It closes the back of a robot motor, carries the rear bearing and the resolver, and lets the leads out. Distances run rearward from the joint face. Looking rearward, x points right and y up from the axis, and angles run anticlockwise from x.
- Housing: 95 mm register, 6 deep; four M5 on a 105 mm circle, 25° off vertical; 3 mm dowel at (13, 49.5). Bolt heads there end 6 mm ahead, give or take 0.5, at 39 to 46 mm radius.
- Bearing: 35 mm outside, from 17 to 28, sliding, with a spring in the 2 mm behind it; 310 N radial.
- Shaft spacer: 18 mm, turning.
- Resolver: rim 52.4 × 2, front face at 36.5; three M3 screws on a 58 mm circle at 80°, 200° and 320°, 6 mm of thread.
- Inside: wires round the winding, 76 mm across; M4 screws on a 66 mm circle, earth at 340°, lead bracket at 69°.
- Leads: 12 mm grommet hole, 36.25 from the axis at 45°.
- Dust and oil mist outside.
- 1,200 a year.

One casting has to line up the bearing with the housing and the resolver with the bearing. I sand cast it in A356, drawn along the shaft, and turn the seats.

The spigot is 5 mm long, so it stops 1 mm short of the bolt heads, 0.5 mm at worst, and carries an O-ring. The hollow is 85 mm across, which leaves the wires a ring of room round the bearing's 46 mm boss.

The screws sit on two lugs only 11 mm long, so M5 × 20 is enough; flutes in the barrel behind them clear heads and washers. The resolver's rim drops 1 mm into a recess on a raised seat with a lobe for each clamp.

The machined floor is 6 mm, but the M3 holes with their drill points go 8.3 mm deep from a seat 1.5 mm high. They would break through. The cast floor is therefore 2.5 mm thicker, and is faced down where the grommet sits. Two inner bosses take the M4 threads.

The model, in build123d:

```python
"""Rear cover.

The joint face is z = 0 and z points forward, so the cover lies toward -z and only its spigot toward +z.
Constants ending in _Z count from the motor's mounting face, 79 mm ahead of the joint, save SPIGOT_GROOVE_Z, which counts from the joint.
"""

import functools
import math
from build123d import *

DRAFT = 1  # outside of the castings
CORE_DRAFT = 2
LEAD_IN = 0.5
CLEAR = {3: 3.4, 4: 4.5, 5: 5.5}  # clearance holes
PITCH = {3: 0.5, 4: 0.7, 5: 0.8}
JOINT_Z = -79
COLLAR_D = 106
PAD_W = 55
PAD_SIDE_ANGLE = 8
PAD_ROOT = 34
PAD_EDGE_R = 1.5
REGISTER_D = 95
DOWEL_D = 3
DOWEL_SUNK = 5
DOWEL_PLAY = 0.4
DOWEL_AT = (13, 49.5)
CAST_R = 3
REAR_BEARING = (15, 35, 11, 21.4)
SLIDE_FIT = 0.02
COVER_D, COVER_L, COVER_EDGE_R = 99.5, 36, 2.5
CROWN_D, CROWN_ANGLE = 102, 44
COVER_COLLAR_L = 5
LUG_TOP, LUG_L, LUG_EDGE_R = 55, 11, 2
SCREW_PCD = 105
SCREW_ANGLE = 25
SCREW_ANGLES = [90 - SCREW_ANGLE, 90 + SCREW_ANGLE, 270 - SCREW_ANGLE, 270 + SCREW_ANGLE]
FLUTE_R, FLUTE_WALL_ANGLE = 6.2, 60
SCREW_SPOT_D = 10.5
SCREW_SPOT = 1.6
COVER_WALL, FLOOR_PAD, COVER_ROOM_D = 6, 2.5, 85  # the cast floor is thicker by the pad
SPIGOT_L, SPIGOT_BORE = 5, 88  # it ends clear of the bolt heads in the housing, even where they stand furthest back
SPIGOT_GROOVE = (2, 1.15)
SPIGOT_GROOVE_Z = 1.8
COVER_BOSS_D, COVER_BOSS_Z, COVER_HOLE = 46, -94, 24
SEAT_D, SEAT_H, SEAT_LOBE_D, SEAT_RECESS = 55, 1.5, 10, 1  # for the resolver
GROMMET_PCD = 72.5
GROMMET_ANGLE = 45
GROMMET_HOLE = 12
GROMMET_D = 14
EARTH_PCD = 66
EARTH_ANGLE = 340
EARTH_BOSS_D = 12
EARTH_BOSS_H = 6.5
EARTH_SPOT = 1.6
ANCHOR_ANGLE = 69
COVER_END_Z = JOINT_Z - COVER_L
COVER_FLOOR_Z = COVER_END_Z + COVER_WALL
CAN_RIM_D = 52.4
RESOLVER_Z = COVER_END_Z - SEAT_H + SEAT_RECESS
CLAMP_PCD = 58
CLAMP_ANGLES = [80, 200, 320]
CLAMP_THREAD = 6
EARTH_THREAD = 8


def tan(angle):
    return math.tan(math.radians(angle))


def polar(radius, angle):
    return radius * math.cos(math.radians(angle)), radius * math.sin(math.radians(angle))


def on_circle(pcd, angles, z=0):
    return [(*polar(pcd / 2, a), z) for a in angles]


def half_section(corners):
    """The section of a round piece, for revolve. Corners are (diameter, z) or (diameter, z, corner radius)."""
    with BuildSketch(Plane.XZ) as section:
        with BuildLine():
            Polyline(*[(c[0] / 2, c[1]) for c in corners], close=True)
        make_face()
        for d, z, radius in [c for c in corners if len(c) == 3]:
            fillet(section.vertices().sort_by_distance((d / 2, z, 0))[0], radius)
    return section.sketch


def drilled_hole(d, depth, way=-1):
    """The room of a blind hole from z = 0, with the drill's 118 degree point."""
    with BuildPart() as hole:
        revolve(half_section([(0, 0), (d, 0), (d, way * depth), (0, way * (depth + d / 2 / tan(59)))]), Axis.Z)
    return hole.part


def drill_depth(size, thread):
    return thread + 3 * PITCH[size]


def tapped_hole(size, thread, way=-1):
    """The room of a blind tapped hole: the thread at its major diameter, and the core hole under it."""
    core, depth = size - PITCH[size], drill_depth(size, thread)
    with BuildPart() as hole:
        revolve(half_section([(0, 0), (size, 0), (size, way * thread), (core, way * thread), (core, way * depth), (0, way * (depth + core / 2 / tan(59)))]), Axis.Z)
    return hole.part


def spigot_corners(length, way):
    """Corners of the spigot, from its root at z = 0 to its end."""
    spigot, root, groove_end = REGISTER_D - 2 * SLIDE_FIT, REGISTER_D - 2 * SPIGOT_GROOVE[1], SPIGOT_GROOVE_Z + SPIGOT_GROOVE[0]
    corners = [(spigot, 0), (spigot, SPIGOT_GROOVE_Z), (root, SPIGOT_GROOVE_Z), (root, groove_end), (spigot, groove_end), (spigot, length - LEAD_IN), (spigot - 2 * LEAD_IN, length)]
    return [(d, way * z) for d, z in corners]


def flute_outline(z):
    """The flute that clears a cover screw, above +x; it opens with the draft."""
    radius = FLUTE_R + (-z - LUG_L) * tan(DRAFT)
    centre = Vector(*polar(SCREW_PCD / 2, SCREW_ANGLES[0]))
    wall, ledge = centre + Vector(*polar(radius, 270 - FLUTE_WALL_ANGLE)), centre + Vector(*polar(radius, 290))
    with BuildSketch(Plane.XY.offset(z)) as outline:
        with BuildLine():
            RadiusArc(wall, ledge, -radius)
            Polyline(ledge, ledge + Vector(*polar(10, 20)), wall + Vector(*polar(14, 180 - FLUTE_WALL_ANGLE)), wall)
        make_face()
    return outline.sketch


def lug_outline(z):
    """One of the cover's two lugs, seen along the shaft."""
    shrink = -z * tan(DRAFT)
    top, foot = PAD_W / 2 - shrink, PAD_W / 2 - shrink + (LUG_TOP - PAD_ROOT) * tan(PAD_SIDE_ANGLE)
    with BuildSketch(Plane.XY.offset(z)) as outline:
        Polygon((-foot, PAD_ROOT), (foot, PAD_ROOT), (top, LUG_TOP - shrink), (-top, LUG_TOP - shrink), align=None)
        fillet(outline.vertices().group_by(Axis.Y)[-1], LUG_EDGE_R + 0.5)
    return outline.sketch


def seat_outline(z, grow):
    """The raised seat of the resolver, with a lobe for each clamp."""
    with BuildSketch(Plane.XY.offset(z)) as outline:
        Circle(SEAT_D / 2 + grow)
        with Locations(*on_circle(CLAMP_PCD, CLAMP_ANGLES)):
            Circle(SEAT_LOBE_D / 2 + grow)
    return outline.sketch


@functools.cache
def cover_skin():
    """The outside of the rear cover, from its joint face at z = 0; it is drawn along the shaft."""
    taper = lambda d, length: d - 2 * length * tan(DRAFT)
    slope_end, barrel = -LUG_L + 0.5, COVER_L - LUG_L
    with BuildPart() as lug:
        loft([lug_outline(0), lug_outline(-LUG_L)], ruled=True)
        fillet(lug.faces().sort_by(Axis.Z)[0].edges().filter_by(lambda e: e.center().Y > PAD_ROOT + 1), LUG_EDGE_R)
    with BuildPart() as flute:
        loft([flute_outline(-LUG_L + 2), flute_outline(-COVER_L - 1)], ruled=True)
    with BuildPart() as crown:
        revolve(half_section([(COVER_ROOM_D, -LUG_L + 2), (CROWN_D, -LUG_L + 2), (taper(CROWN_D, barrel), -COVER_L, COVER_EDGE_R), (COVER_ROOM_D, -COVER_L)]), Axis.Z, CROWN_ANGLE)
    with BuildPart() as skin:
        revolve(half_section([(0, 0), (COLLAR_D, 0), (taper(COLLAR_D, COVER_COLLAR_L), -COVER_COLLAR_L, PAD_EDGE_R), (COVER_D, slope_end, CAST_R),
                              (taper(COVER_D, barrel), -COVER_L, COVER_EDGE_R), (0, -COVER_L)]), Axis.Z)
        with PolarLocations(0, 2, 90 - CROWN_ANGLE / 2):
            add(crown.part)
        with PolarLocations(0, 2):
            add([flute.part, flute.part.mirror(Plane.YZ)], mode=Mode.SUBTRACT)
            add(lug.part)
        loft([seat_outline(-COVER_L, SEAT_H), seat_outline(-COVER_L - SEAT_H, 0)], ruled=True)
    return skin.part


@functools.cache
def cover_room(mouth=0, boss_stock=0):
    """The cast hollow of the rear cover, from z = mouth to its floor, round the bearing boss and the bosses of earth screw and lead anchor."""
    floor, boss = COVER_FLOOR_Z + FLOOR_PAD - JOINT_Z, COVER_BOSS_Z - JOINT_Z + boss_stock
    wall = lambda z: COVER_ROOM_D + 2 * z * tan(CORE_DRAFT)
    hub = lambda z: COVER_BOSS_D + 2 * (COVER_BOSS_Z - JOINT_Z - z) * tan(CORE_DRAFT)
    with BuildPart() as room:
        revolve(half_section([(0, mouth), (wall(mouth), mouth), (wall(floor), floor, CAST_R), (hub(floor), floor, CAST_R), (hub(boss), boss), (0, boss)]), Axis.Z)
        for angle in (EARTH_ANGLE, ANCHOR_ANGLE):
            with BuildSketch(Plane.XY.offset(floor - 1)):
                with Locations(polar(EARTH_PCD / 2, angle)):
                    Rectangle(26, EARTH_BOSS_D, rotation=angle)
            extrude(amount=EARTH_BOSS_H + EARTH_SPOT - FLOOR_PAD + 1, taper=3, mode=Mode.SUBTRACT)
    return room.part


@functools.cache
def make_cover():
    c = 2 * LEAD_IN
    boss, floor = COVER_BOSS_Z - JOINT_Z, COVER_FLOOR_Z - JOINT_Z
    seat, recess = REAR_BEARING[1] + SLIDE_FIT, RESOLVER_Z - JOINT_Z
    with BuildPart() as cover:
        add(cover_skin())
        add(cover_room(), mode=Mode.SUBTRACT)
        revolve(half_section([(SPIGOT_BORE, 0), *spigot_corners(SPIGOT_L, 1), (SPIGOT_BORE, SPIGOT_L)]), Axis.Z)
        revolve(half_section([(0, boss), (seat + c, boss), (seat, boss - LEAD_IN), (seat, floor), (COVER_HOLE, floor), (COVER_HOLE, recess), (CAN_RIM_D + SLIDE_FIT, recess),
                              (CAN_RIM_D + SLIDE_FIT, recess - SEAT_RECESS), (0, recess - SEAT_RECESS)]), Axis.Z, mode=Mode.SUBTRACT)
        with BuildSketch():
            with Locations(*on_circle(SCREW_PCD, SCREW_ANGLES)):
                Circle(CLEAR[5] / 2)
        extrude(amount=-LUG_L, mode=Mode.SUBTRACT)
        with BuildSketch(Plane.XY.offset(SCREW_SPOT - LUG_L)):
            with Locations(*on_circle(SCREW_PCD, SCREW_ANGLES)):
                Circle(SCREW_SPOT_D / 2)
        extrude(amount=-3, mode=Mode.SUBTRACT)
        with BuildSketch(Plane.XY.offset(-COVER_L - SEAT_H)):
            with Locations(polar(GROMMET_PCD / 2, GROMMET_ANGLE)):
                Circle(GROMMET_HOLE / 2)
        extrude(amount=COVER_WALL + SEAT_H, mode=Mode.SUBTRACT)
        with BuildSketch(Plane.XY.offset(floor)):
            with Locations(polar(GROMMET_PCD / 2, GROMMET_ANGLE)):
                Circle(GROMMET_D / 2)
        extrude(amount=-floor, mode=Mode.SUBTRACT)
        with BuildSketch(Plane.XY.offset(floor + EARTH_BOSS_H)):
            with Locations(*on_circle(EARTH_PCD, [EARTH_ANGLE, ANCHOR_ANGLE])):
                Circle(GROMMET_D / 2)
        extrude(amount=EARTH_SPOT, mode=Mode.SUBTRACT)
        with Locations(*on_circle(CLAMP_PCD, CLAMP_ANGLES, -COVER_L - SEAT_H)):
            add(tapped_hole(3, CLAMP_THREAD, 1), mode=Mode.SUBTRACT)
        with Locations(*on_circle(EARTH_PCD, [EARTH_ANGLE, ANCHOR_ANGLE], floor + EARTH_BOSS_H)):
            add(tapped_hole(4, EARTH_THREAD), mode=Mode.SUBTRACT)
        with Locations(DOWEL_AT):
            add(drilled_hole(DOWEL_D + DOWEL_PLAY, DOWEL_SUNK), mode=Mode.SUBTRACT)
    return cover.part


result = make_cover()
```
